Between two arms, the side of a drone's electronics bay is open and has to be closed against spray and rinse water, with sealant allowed in the joints. Measured from the hub's centre, with x toward that side, the bay's floor and roof plates lie 41.3 mm apart and the floor ends at x = 160 mm; the arms leave at 45 degrees to either side, their flanks cross x = 154 mm at y = +/-131.6 mm, and their lower edges are rounded to 5 mm. The floor has M4 clearance holes at x = 144 mm, y = +/-70 mm for holding the closure, which carries no load beyond handling and vibration; 400 are needed a year.

With no load to carry, this is a cover that must stand up by itself and be easy to seal. One angle does it: 1.52 mm 5052-H32 sheet, laser cut, folded once and anodised. This alloy takes the tight inside radius of 1.52 mm without cracking.

The wall is 40.7 mm high, 0.6 mm less than the gap between the plates, so it never holds the roof off the arms and the sealant has a joint to fill. It is 258 mm long and ends just short of both arms.

The foot turns 18 mm inward, over the two floor holes, and has matching 4.5 mm holes. Square ends on the foot would run into the arms, which come closer together toward the hub's centre. They are cut at 45 degrees, parallel to the arms' flanks, and pass beside their rounded lower edges.

The model, in build123d:

```python
"""Side skirt. An angle that closes the hub's side from arm to arm, bedded in sealant all round; its heel lies along y.
x = 0 is the wall's outer face, 154 mm from the hub's centre, and z = 0 is the floor's upper face."""

from build123d import *

HANDS = (-1, 1)                   # the skirt's two ends, toward -y and y
CLEAR = {3: 3.4, 4: 4.5, 5: 5.5, 6: 6.1, 10: 10.2}   # clearance drills; M6 is a pivot
Z = Vector(0, 0, 1)
ARM_H = 41.275
THIN_T = 1.52
SKIRT_X, SKIRT_LENGTH, SKIRT_FOOT, SKIRT_SCREW = 154, 258, 18, (144, 70)


def toward(point, way):
    """A place whose z axis points along way."""
    return Plane(point, z_dir=way).location


def rod(points, way, d, length, mode=Mode.ADD):
    with Locations(*[toward(p, way) for p in points]):
        Cylinder(d / 2, length, align=(Align.CENTER, Align.CENTER, Align.MIN), mode=mode)


def drill(points, way, d, depth):
    rod(points, way, d, depth, Mode.SUBTRACT)


def outline(points, plane=Plane.XY, corner=0):
    with BuildSketch(plane, mode=Mode.PRIVATE) as shape:
        area = sum(a[0] * b[1] - a[1] * b[0] for a, b in zip(points, [*points[1:], points[0]]))
        Polygon(*(points if area > 0 else points[::-1]), align=None)
        if corner:
            fillet(shape.vertices(), corner)
    return shape.sketch


SKIRT_MITRES = [[(x, s * (SKIRT_LENGTH / 2 - y)) for x, y in ((-2 * THIN_T, 0), (-SKIRT_FOOT, 0), (-SKIRT_FOOT, SKIRT_FOOT - 2 * THIN_T))] for s in HANDS]      # the foot clears the arms

high = ARM_H - 0.6
with BuildPart() as skirt:
    with BuildSketch(Plane.XZ) as section:
        Polygon((-SKIRT_FOOT, 0), (0, 0), (0, high), (-THIN_T, high), (-THIN_T, THIN_T), (-SKIRT_FOOT, THIN_T), align=None)
        fillet(section.vertices().sort_by_distance((-THIN_T, THIN_T))[0], THIN_T)
        fillet(section.vertices().sort_by_distance((0, 0))[0], 2 * THIN_T)
    extrude(amount=SKIRT_LENGTH / 2, both=True)
    for mitre in SKIRT_MITRES:
        extrude(outline(mitre), THIN_T, mode=Mode.SUBTRACT)
    drill([(SKIRT_SCREW[0] - SKIRT_X, s * SKIRT_SCREW[1], 0) for s in HANDS], Z, CLEAR[4], THIN_T)

result = skirt.part
```
